Behind a grinder's table stand two tall splash walls with a gap from x = -298 to 270. We need the piece that closes the gap and still lets the wheelhead down. z = 0 is the top of the saddle's weir; 200 a year.

Posts 30 wide stand at x = -330 and 286. Their M6 screws are at z = -30, -11, 45, 220 and 395. At its lowest the head's barrel reaches down to z = 216, 188 wide, and beside it two rods, 16 thick, run through at x = ±131, z = 198. All of them rise from there.

A shutter in front slides in two guides, x = ±243 to ±268, z = 60 to 430, each held by M6 screws at x = ±255.5, z = 115 and 375. A drip lip joins the front at z = 26 to 42. The shutter drags with less than 30 N. Coolant spray all day.

Loads are tiny, so this is flat 2 mm DC01, laser cut and painted with its drip lip welded on. A flat sheet also gives the guides a true face.

It runs from -345 to 301, the posts' outer edges, so it overlaps both side walls and spray meets no open joint. The lower edge is at -39, just past the lowest screws and behind the weir. The top is at 433, so both guides are backed over their full length.

The notch is 294 wide with its floor at 182: that leaves 8 beside and 8 below the rods, which set it, since the barrel is narrower and higher. The floor's corners are rounded by 16. From 385 up the notch widens to 360. What the head leaves open is the shutter's job.

Fourteen 6.6 holes take the M6 screws: ten for the posts, four for the guides.

The model, in FreeCAD:

```python
"""Middle splash wall. Here z = 0 lies 205 below the top of the weir."""

import FreeCAD as App
import Part
from FreeCAD import Vector

CLEARANCE = {3: 3.4, 4: 4.5, 5: 5.5, 6: 6.6, 8: 9, 10: 11, 12: 13.5, 16: 17.5, 20: 22}  # ISO 273 medium


def both(size):
    return -size, size


def grid(xs, zs):
    return [(x, z) for x in xs for z in zs]


WHEEL_D = 350
TABLE_TOP = 1040
SPINDLE_MOST = 580  # spindle axis over the table
SPINDLE_Z = 1370
SADDLE_Z = 700
HEAD_RANGE = [TABLE_TOP + WHEEL_D / 2 - SPINDLE_Z, TABLE_TOP + SPINDLE_MOST - SPINDLE_Z]
SHEET = 2
WALL_Z = (166, 838)
WALL_POSTS_X = (-330, 286)
SHUTTER_ROD_X = 131
SHUTTER_ROD_Z = -112
SHUTTER_ROD_D = 16
SHUTTER_HALF = 250
SHUTTER_NOTCH = 180
SHUTTER_GUIDE_X = (SHUTTER_HALF - 7, SHUTTER_HALF + 18)
SHUTTER_GUIDE_SCREWS = grid(both(sum(SHUTTER_GUIDE_X) / 2), (450 - 130, 450 + 130))
NOTCH_HALF, NOTCH_TOP = SHUTTER_ROD_X + SHUTTER_ROD_D, 590  # lets the wheelhead and its rods down
NOTCH_FLOOR = SPINDLE_Z + HEAD_RANGE[0] - SADDLE_Z + SHUTTER_ROD_Z - SHUTTER_ROD_D
WALL_POST_SCREWS = grid(WALL_POSTS_X, (250, 425, 600))
WALL_FOOT_SCREWS = grid(WALL_POSTS_X, (175, 194))


def notch(half, floor):
    """A cutter through the sheet, open at the top."""
    return Part.makeBox(2 * half, 3 * SHEET, top - floor + 1, Vector(-half, SHEET / 2, floor))


left, right, top = WALL_POSTS_X[0] - 15, WALL_POSTS_X[1] + 15, 638
wall = Part.makeBox(right - left, SHEET, top - WALL_Z[0], Vector(left, SHEET, WALL_Z[0]))
wall = wall.cut(notch(SHUTTER_NOTCH, NOTCH_TOP)).cut(notch(NOTCH_HALF, NOTCH_FLOOR))

# the notch's corners are the edges across the sheet, centred at its mid-plane
corners = [e for e in wall.Edges
           if abs(e.CenterOfMass.y - 1.5 * SHEET) < 0.01
           and abs(e.CenterOfMass.x) < SHUTTER_NOTCH + 1
           and e.CenterOfMass.z > NOTCH_TOP - 1]
wall = wall.makeFillet(3, corners)
corners = [e for e in wall.Edges
           if abs(e.CenterOfMass.y - 1.5 * SHEET) < 0.01
           and abs(e.CenterOfMass.z - NOTCH_FLOOR) < 0.01]
wall = wall.makeFillet(SHUTTER_ROD_D, corners)

holes = [Part.makeCylinder(CLEARANCE[6] / 2, 3 * SHEET, Vector(x, SHEET / 2, z), Vector(0, 1, 0))
         for x, z in WALL_POST_SCREWS + WALL_FOOT_SCREWS + SHUTTER_GUIDE_SCREWS]
wall = wall.cut(holes)

result = wall
Part.show(result)
```
